When the handles of a rivet gun are squeezed fully shut, two heels on the moving lever must land on something solid inside the frame. The frame is a steel channel, 20 mm wide inside, with inside bend radii of about 3.1 mm. The heels are 2 mm thick, and their outer faces are 19.2 mm apart. They come down square to the channel's floor and must be halted 8 mm above it.

Their flat undersides run from 55 to 62 mm below the lever's pivot, measured along the channel. A hard squeeze puts 1500 N on the pair, and users will slam the tool shut. The floor behind is 2 mm steel. Make 50,000 a year, for damp workshops.

The heels only press towards the channel's floor, so a plain plate standing on edge across the channel is enough. I blank it from 3 mm C45 strip. It stands 8 mm high and 19.9 mm wide, which leaves 0.05 mm a side for brazing.

The foot corners have a 3.2 mm radius, so the plate stands on the flat floor and clears the bends. That leaves about 13.5 x 3 mm of foot, and 1500 N gives 37 MPa on average. The heels land just outside this foot, so the plate also bends. If the foot bears evenly, each half takes 750 N x 5.1 mm on a section 3 mm thick and 8 mm high, or 120 MPa, against a yield point of some 490 MPa for quenched and tempered C45. On top, the 0.6 mm corner radii leave 1.75 mm of each heel's thickness in contact. Two such patches, 3 mm long, make 10.5 mm², or 143 MPa. Slamming multiplies that, so the plate is quenched and tempered together with the frame after brazing, then powder-coated. The braze only keeps it in place.

The model, in CadQuery:

```python
"""Stop."""

import cadquery as cq

SHEET = 2
BODY_W = 24
STOP_X = 10
STOP_T, STOP_PLAY, STOP_FOOT_R, STOP_CORNER_R = 3, 0.1, 3.2, 0.6  # a brazing fit between the cheeks and their bends

# Seen along the channel; the body's web lies on x = 0.
result = (
    cq.Workplane("XY", origin=(SHEET, 0, 0))
    .box(STOP_X - SHEET, BODY_W - 2 * SHEET - STOP_PLAY, STOP_T, centered=(False, True, False))
    .edges("|Z and <X")
    .fillet(STOP_FOOT_R)
    .edges("|Z and >X")
    .fillet(STOP_CORNER_R)
)
```
